Above the rover's battery case sits a deck that supports the computer's carrier. x left, y aft from mid-axle.

It is clamped on M6 columns at (±25, 92) and (-28, 57), and also rests on the battery case, x = -10 to 33, y = 64 to 106. The carrier stands on M2 standoffs at (-26, 29), (18, 10), (31, 30) and (0, 57), screwed from below with M2 x 5.

Two cable bundles must come up through it: signals at (-29, 80) and power at (3, 93), each about 6 mm thick. Their plugs are fitted beforehand, and the signal plug is over 20 mm wide. The power leads get a split grommet for an 8 mm hole.

A USB plug pushes aft with 35 N, up to 36 mm above the deck. Someone can steady the computer meanwhile. We build 20 a year.

The finished plugs decide the openings. A closed hole would have to pass a 20 mm plug, so each bundle gets an 8 mm hole with a 3.5 mm throat to the nearest edge. The leads are laid in one after another. The power hole also fits the grommet.

I drill and rout the deck from 1.6 mm copper-clad phenolic laminate, 70 x 105 mm. M2 x 5 screws keep 3.4 mm of thread in the standoffs, and need no washers.

The supports are all aft, so the USB plug bends the deck where it leaves them. Across the column at y = 57, 61.2 mm of width remains: 35 x 36 = 1260 N mm over 26 mm³ gives 48 MPa on average. The laminate bears that, but such a thin overhang visibly bends, so the computer should be steadied by hand. Resting on the battery case adds support that the three columns alone don't give. Three spare M2 holes are drilled too.

The part in build123d (millimetres):

```python
"""Upper deck."""

from build123d import *

CUT = Mode.SUBTRACT


def pairs(*spots):
    """Each spot and its twin across the centre line."""
    return [(side * x, y) for x, y in spots for side in (1, -1)]


board_t = 1.6
m2_hole = 2.4
m6_hole = 6.4
tall_columns = pairs((25, 92))
short_column = (-28, 57)  # placed so that the bolt at its foot, under the chassis plate, clears the rover's right motor
rear_columns = [*tall_columns, short_column]
upper_w, upper_front, upper_rear = 70, 2, 107
signal_way, power_way, way_d, throat_w = (-29, 80), (3, 93), 8, 3.5  # both open to an edge, so that the finished harness is laid in; the copper's edge is broken round them
deck_spares = [(-28, 16), (28, 11), (24, 37)]
carrier_posts = [(-26, 29), (18, 10), (31, 30), (0, 57)]
upper_holes = [(m6_hole, rear_columns), (m2_hole, carrier_posts + deck_spares), (way_d, [signal_way, power_way])]
width = upper_w
front = upper_front
rear = upper_rear
holes = upper_holes
throats = [(signal_way, 180), (power_way, 90)]

with BuildPart() as sheet:
    with BuildSketch():
        with Locations((0, (front + rear) / 2)):
            Rectangle(width, rear - front)
        for d, spots in holes:
            with Locations(spots):
                Circle(d / 2, mode=CUT)
        for way, turn in throats:
            with Locations(Pos(*way) * Rot(0, 0, turn)):
                Rectangle(width, throat_w, align=(Align.MIN, Align.CENTER), mode=CUT)
    extrude(amount=board_t)

result = sheet.part
```
